- Fixes a sheet guard over a pair of gears to the deck below it.
- Guard: 1.5 mm DC01 sheet, painted after welding, under 1 kg. Its wall stands upright on the deck. The tab joins the outside of the wall, which is flat at two places and curved to a radius of 103.5 mm at the third.
- Deck: 10 mm steel, with an M4 thread 8 mm out from the wall at each place. Screw heads are 7 mm across.
- Room: at least 20 mm outward from the wall before the deck ends.
- Load: a hand pulling the guard upward with 100 N at one tab.
- The guard comes off for service.
- 900 a year.

This is a small flat rectangle with one hole, laser-cut from the guard's own 1.5 mm DC01. It nests in the waste of the guard's sheet and welds to it without a change of thickness.

It is 15 mm long and 12 wide. The 5 mm hole, 8 mm from the wall, gives the M4 screw 0.5 mm of play all round, which takes up the shift of a welded guard. The screw's head stays 4.5 mm clear of the wall and its weld.

A pull of 100 N acts 4.5 mm from the head's edge: 450 N mm over 4.5 mm³ is 100 MPa, below the sheet's yield. The inner edge is straight for all three places. Against the curved wall the gap at its ends is under 0.2 mm, which the weld fills. The two outer corners are rounded to 2 mm for the hands that lift the guard off.

CAD program (FreeCAD, mm):

```python
"""Guard tab."""

import FreeCAD as App
import Part
from FreeCAD import Vector

GUARD_T = 1.5
TAB_L = 15
TAB_W = 12
TAB_HOLE = 8


def holes(shape, places, d):
    """Holes right through the piece, along Z."""
    for x, y in places:
        shape = shape.cut(Part.makeCylinder(d / 2, GUARD_T + 2, Vector(x, y, -1)))
    return shape


tab = Part.makeBox(TAB_L, TAB_W, GUARD_T, Vector(0, -TAB_W / 2, 0))
corners = [
    e
    for e in tab.Edges
    if e.BoundBox.ZLength > GUARD_T / 2 and e.CenterOfMass.x > TAB_L / 2
]
tab = tab.makeFillet(2, corners)
tab = holes(tab, [(TAB_HOLE, 0)], 5)

result = tab
Part.show(result)
```
